This is the output shaft of a right-angle gear unit; 3,000 a year. It slips over a machine's plain 20 mm shaft and drives it with up to 80 N m, both ways.

Measure x from the middle between its two bearings. These are 30 x 55 x 13, with inner faces at ±24. Lip seals run on 30 mm from 42.5 to 49.5 on both sides. The ring gear has a 33 mm bore from -15.5 to -4 and a 34 mm bore from there to 8.5, with a keyway for an 8 x 7 x 20 key. It already hangs in the housing when the shaft is pushed in from the right. A loose spacer fills the gap between gear and left bearing. A shrink disc with a 24 mm bore goes on at the left, outside -57.5. At the right end a bush, 24 mm outside and 13 mm long, guides the machine's shaft. Stay between -80 and 55. Oil inside, wet dust outside.

The shaft enters the gear from the right, so the diameters step up that way: 24, 30, 33 and 34 mm, then a 37 mm collar that stops the gear at 8.5 and the right bearing at 24. The lands are 0.03 mm over the gear's bores for a press fit.

C45 is turned, then hardened and ground where bearings and seals run. The 24 mm stub has a 2 mm wall, thin enough for the disc to squeeze onto the machine's shaft. Its weakest section is a shallow groove, 23.5 mm across, that marks how far the disc goes on: 80 N m gives 66 MPa there.

The bore is 20 mm for the 28 mm at the clamped end, then 21 mm up to the bush's seat, so the machine's shaft is guided only at its two ends. The keyseat is 4 mm deep and leaves 2.5 mm of wall.

CAD program (build123d, mm):

```python
"""Hollow shaft, built along z: the brief's x, and every name that ends in _X, is z here, from the same zero."""

import math
from build123d import *

DRAFT = 1.5
LEAD_IN = 0.5
SEAT = 0.015
PRESS = 0.03
DRILL_POINT = 140
OUTPUT_BEARING, OUTPUT_BEARING_X = (30, 55, 13), 24  # 6006
RING_BORE, RING_BACK_BORE, RING_STEP_X = 34, 33, -4  # two lands, so that the key has entered before either grips
RING_BACK_X = -15.5
RING_HUB_X = 8.5
RING_KEY = (8, 7, 20, 4, 3.3)
STUB_D, STUB_X, STUB_END_X, STUB_GROOVE_X = 24, -52, -73, -57.5
OUTPUT_BORE, CLAMP_END_X, RELIEF_BORE = 20, -45, 21
OUTPUT_COLLAR_D = 37
OUTPUT_END_X = 51
BUSH_D = 24
BUSH_L = 13
BASE = (Align.CENTER, Align.CENTER, Align.MIN)


def lean(length, angle=DRAFT):
    return length * math.tan(math.radians(angle))


def contour(start, *steps, datum=0):
    """Corners (radius, z) of a turned surface. A step is its diameter, its end, and the chamfers at its start and end (negative in a bore)."""
    points = []
    for d, end, first, last in steps:
        points += [(d / 2 - first, start), (d / 2, start + abs(first))] if first else [(d / 2, start)]
        points += [(d / 2, end - abs(last)), (d / 2 - last, end)] if last else [(d / 2, end)]
        start = end
    return list(dict.fromkeys((round(r, 9), round(z - datum, 9)) for r, z in points))


def half_section(outside, inside=None):
    """The face that is revolved about z."""
    inside = inside or [(0, outside[0][1]), (0, outside[-1][1])]
    with BuildSketch(Plane.XZ) as section:
        Polygon(*outside, *inside[::-1], align=None)
    return section.sketch


def ring(bore, outside, width, z=0):
    with BuildPart() as part:
        with Locations((0, 0, z)):
            Cylinder(outside / 2, width, align=BASE)
            Cylinder(bore / 2, width, align=BASE, mode=Mode.SUBTRACT)
    return part.part


def drill_point(d):
    return lean(d / 2, 90 - DRILL_POINT / 2)


def keyseat(key, shaft_d, z):
    """The closed keyway in a shaft, on +x."""
    with BuildPart() as seat:
        with BuildSketch(Plane.YZ.offset(shaft_d / 2 - key[3])):
            with Locations((0, z)):
                SlotOverall(key[2], key[0], rotation=90)
        extrude(amount=key[1])
    return seat.part


HOLLOW_OUTSIDE = contour(STUB_END_X, (STUB_D, STUB_X, 1, 0), (OUTPUT_BEARING[0] + SEAT, RING_BACK_X + 0.5, 1, 0), (RING_BACK_BORE + PRESS, RING_STEP_X + 0.5, LEAD_IN, 0),
                         (RING_BORE + PRESS, RING_HUB_X, (RING_BORE - RING_BACK_BORE) / 2, 0), (OUTPUT_COLLAR_D, OUTPUT_BEARING_X, 0.3, 0.3), (OUTPUT_BEARING[0] + SEAT, OUTPUT_END_X, 0, 1))
RELIEF_X = CLAMP_END_X + drill_point(RELIEF_BORE - OUTPUT_BORE)
HOLLOW_INSIDE = contour(STUB_END_X, (OUTPUT_BORE, CLAMP_END_X, -0.3, 0)) + contour(RELIEF_X, (RELIEF_BORE, OUTPUT_END_X - BUSH_L, 0, 0), (BUSH_D, OUTPUT_END_X, 0, -LEAD_IN))
HOLLOW_GROOVES = [(STUB_D - 0.5, 0.8, STUB_GROOVE_X)]  # marks how far the shrink disc goes on
RING_KEY_AT = (RING_BACK_X + RING_HUB_X) / 2

with BuildPart() as shaft:
    revolve(half_section(HOLLOW_OUTSIDE, HOLLOW_INSIDE), axis=Axis.Z)
    for d, wide, z in HOLLOW_GROOVES:
        add(ring(d, OUTPUT_COLLAR_D, wide, z), mode=Mode.SUBTRACT)
    add(keyseat(RING_KEY, RING_BORE, RING_KEY_AT), mode=Mode.SUBTRACT)

result = shaft.part
```
